Where a 6.5 mm signal lead leaves a tool, this part must clamp it against tugs and turn its wires through a right angle into the tool. The lead wears a rubber sleeve 9.5 mm across, which enters 7 mm from the rear with its axis 6.3 mm above the mounting face. The mounting face is 27 x 22 mm. It has two M3 threads 14.6 mm apart across the lead, a 6 mm wire hole 2 mm ahead of the midpoint between them, and a pad 8.6 mm wide, 7 mm long and 2 mm high under the sleeve, its rear end 11 mm behind that midpoint. Cap screws with 5.5 mm heads are used. The inside will be filled with silicone against oil mist. We need 300 a year.

The two screws that hold the block also do the clamping. The seat for the sleeve is bored 9 mm across, 0.5 mm under the rubber, and its underside is open as a slot so that the pad can enter with 0.2 mm each side. Between the seat's roof and the pad there is 8.8 mm for a 9.5 mm sleeve, so it is squeezed by 0.7 mm.

The bore runs 15 mm in, and the slot ends in a round over the wire hole. That leaves the wires room to turn down and space for silicone around them.

It is milled from 6061 bar, 22 x 21 mm and 11.5 mm high. The roof over the seat would be only 0.7 mm thick at that height, so a 3 mm ridge brings it to 3.7 mm. The ridge is 8.6 mm wide, which just passes between the screw heads.

The part in CadQuery (millimetres):

```python
"""Outlet block. It stands on z = 0, and the lead leaves toward -x."""

import cadquery as cq

CLEARANCE = {2.5: 2.9, 3: 3.4, 4: 4.5, 6: 6.6}
OUTLET_L = 22
OUTLET_W = 21
OUTLET_T = 11.5
RIDGE_W = 8.6
RIDGE_H = 3
OUTLET_R = 2.5
OUTLET_SCREWS = 14.6
OUTLET_AXIS = 6.3
OUTLET_SEAT_D = 9
OUTLET_DEPTH = 15
WIRE_HOLE_X = 2
UP = (True, True, False)


def outlet_outline():
    return cq.Sketch().rect(OUTLET_L, OUTLET_W).vertices().fillet(OUTLET_R)


def outlet_slot():
    """It opens the lead's seat to the underside and ends over the wires' hole."""
    return (
        cq.Workplane("XY")
        .center(WIRE_HOLE_X - OUTLET_L / 2, 0)
        .slot2D(OUTLET_L + OUTLET_SEAT_D, OUTLET_SEAT_D)
    )


MOUTH = cq.Plane(origin=(-OUTLET_L / 2, 0, OUTLET_AXIS), xDir=(0, 1, 0), normal=(1, 0, 0))

block = (
    cq.Workplane("XY")
    .placeSketch(outlet_outline())
    .extrude(OUTLET_T)
    .union(cq.Workplane("XY").box(OUTLET_L, RIDGE_W, OUTLET_T + RIDGE_H, centered=UP))
    .faces("<Z")
    .workplane(origin=(0, 0, 0))
    .rarray(1, OUTLET_SCREWS, 1, 2)
    .hole(CLEARANCE[3])
    .cut(cq.Workplane(MOUTH).circle(OUTLET_SEAT_D / 2).extrude(OUTLET_DEPTH))
    .cut(outlet_slot().extrude(OUTLET_AXIS))
)

result = block
```
